Water drips and dust falls on the robot's drive board; give it a roof. The board is 68 × 58 mm, and x and y run from its middle, y forward, heights from its top.

Its four M3 screws are at x ±29.5, y −13 and 24. They are 16 long, and the board with its threads below needs about 6 of that. Most components are under 5 mm high, but a capacitor and a converter within x −7 to 19, y −14.5 to −2.5 reach 11. A row of sockets begins behind y −18.8 and stays open. Three more must take plugs from above: two at x −19 (7.5 wide, from y 14.6 forward) and one at x 20 (9.9 wide, from y 21.4). Side pads stand at x ±35, and a motor hangs 15 mm up. The tub drains in front. The board's parts need air. Ten a year.

Water should run to the front, so the roof slopes: its underside falls from 8.5 mm at the rear to 5.5 at the front. It has no side walls, so air passes under it. It covers x ±34.5 and y −18 to 31, clear of the pads and of the rear sockets.

A raised box, 11.5 mm high inside, covers the two tall components; its top at 12.7 mm stays under the motor. The front sockets stand in two openings, 0.8 mm wider all round than the housings that set them and open toward the front edge. Collars up to 9.2 mm keep water on the roof from running into them.

Four legs, 7 mm in diameter and 10 high, take the board's own screws, so the cover needs no fixings of its own and leaves 6 mm of screw for the board and its thread. With 1.2 mm walls, collars and a box in one piece, and ten a year, powder-printed PA12 suits: it needs no mould and no supports under the roof.

CAD program (CadQuery, mm):

```python
"""Board cover. z = 0 lies on the board; the board's four screws go through its legs."""

import cadquery as cq

BREAK = 0.3
M3_CLEAR = 3.4
BOARD_HOLES = [(x, y) for x in (-29.5, 29.5) for y in (-13, 24)]
JST = {  # pins, pitch, housing (wide, deep, high), its middle off the pin row, height with the plug in
    "VH": (2, 3.96, (7.9, 8.5, 9.4), -0.55, 16.5), "VH3": (3, 3.96, (11.8, 8.5, 9.4), -0.55, 16.5), "NV": (2, 5, (10, 8.5, 9.4), -0.55, 16.5),
    "XH": (2, 2.5, (7.4, 5.75, 7), -0.5, 9.8), "XH3": (3, 2.5, (9.9, 5.75, 7), -0.5, 9.8), "XA": (2, 2.5, (7.5, 6.4, 7.6), 0, 9.7),
    "PH": (4, 2, (9.9, 4.5, 6), -0.55, 8), "PH3": (3, 2, (7.9, 4.5, 6), -0.55, 8), "PH2": (2, 2, (5.9, 4.5, 6), -0.55, 8)}
JACK_X = 19
REAR_ROW, FRONT_ROW = -22.5, 24.8
SOCKETS = {  # series and the middle of the pin row; no two are alike, so that each lead fits only its own
    "encoder": ("PH", (-27.5, REAR_ROW)), "motor": ("VH", (-17, REAR_ROW)), "battery": ("VH3", (-5.5, REAR_ROW)),
    "switch": ("NV", (6.5, REAR_ROW)), "brake": ("PH2", (16, REAR_ROW)), "mark": ("PH3", (25, REAR_ROW)),
    "payload": ("XA", (-JACK_X, FRONT_ROW)), "charger": ("XH3", (20, FRONT_ROW)), "thermistor": ("XH", (-JACK_X, 18)),
}
COVER_X, COVER_Y, COVER_UNDER, COVER_WALL = 34.5, (-18, 31), (8.5, 5.5), 1.2
COVER_LEG_D, COVER_LEG, COVER_COLLAR, COVER_PLAY = 7, 10, 9.2, 0.8
DOME_X, DOME_Y, DOME_UNDER = (-7, 19), (-14.5, -2.5), 11.5  # over the bulk capacitor and the 5 V converter

(rear, front), (high, low) = COVER_Y, COVER_UNDER


def over(lift):
    """All that lies under a plane this far over the roof's underside."""
    points = [(rear, 0), (front, 0), (front, low + lift), (rear, high + lift)]
    return cq.Workplane("YZ").polyline(points).close().extrude(COVER_X, both=True)


def openings(more):
    """For the front sockets, and running out at the front edge."""
    plan = cq.Workplane("XY")
    for series, (x, y) in (SOCKETS["thermistor"], SOCKETS["charger"]):
        _, _, (wide, deep, _), off, _ = JST[series]
        length = front - y - off + deep / 2 + more
        plan = plan.moveTo(x, front - length / 2).rect(wide + 2 * more, length)
    return plan.extrude(COVER_COLLAR)


dome, dome_at = (DOME_X[1] - DOME_X[0], DOME_Y[1] - DOME_Y[0]), (sum(DOME_X) / 2, sum(DOME_Y) / 2)
dome_plane = cq.Workplane("XY", origin=(*dome_at, 0))
legs = cq.Workplane("XY").pushPoints(BOARD_HOLES)

cover = (
    over(COVER_WALL)
    .union(openings(COVER_PLAY + COVER_WALL))
    .union(dome_plane.box(*(size + 2 * COVER_WALL for size in dome), DOME_UNDER + COVER_WALL,
                          centered=(True, True, False), combine=False))
    .cut(dome_plane.box(*dome, DOME_UNDER, centered=(True, True, False), combine=False))
    .cut(over(0))
    .cut(openings(COVER_PLAY))
    .union(legs.circle(COVER_LEG_D / 2).extrude(COVER_LEG, combine=False))
    .cut(cq.Workplane("XY").pushPoints(BOARD_HOLES).circle(M3_CLEAR / 2).extrude(COVER_LEG))
)
cover = (
    cover.edges("%CIRCLE").edges(">Z").edges(cq.selectors.RadiusNthSelector(0))
    .chamfer(BREAK)
)

result = cover
```
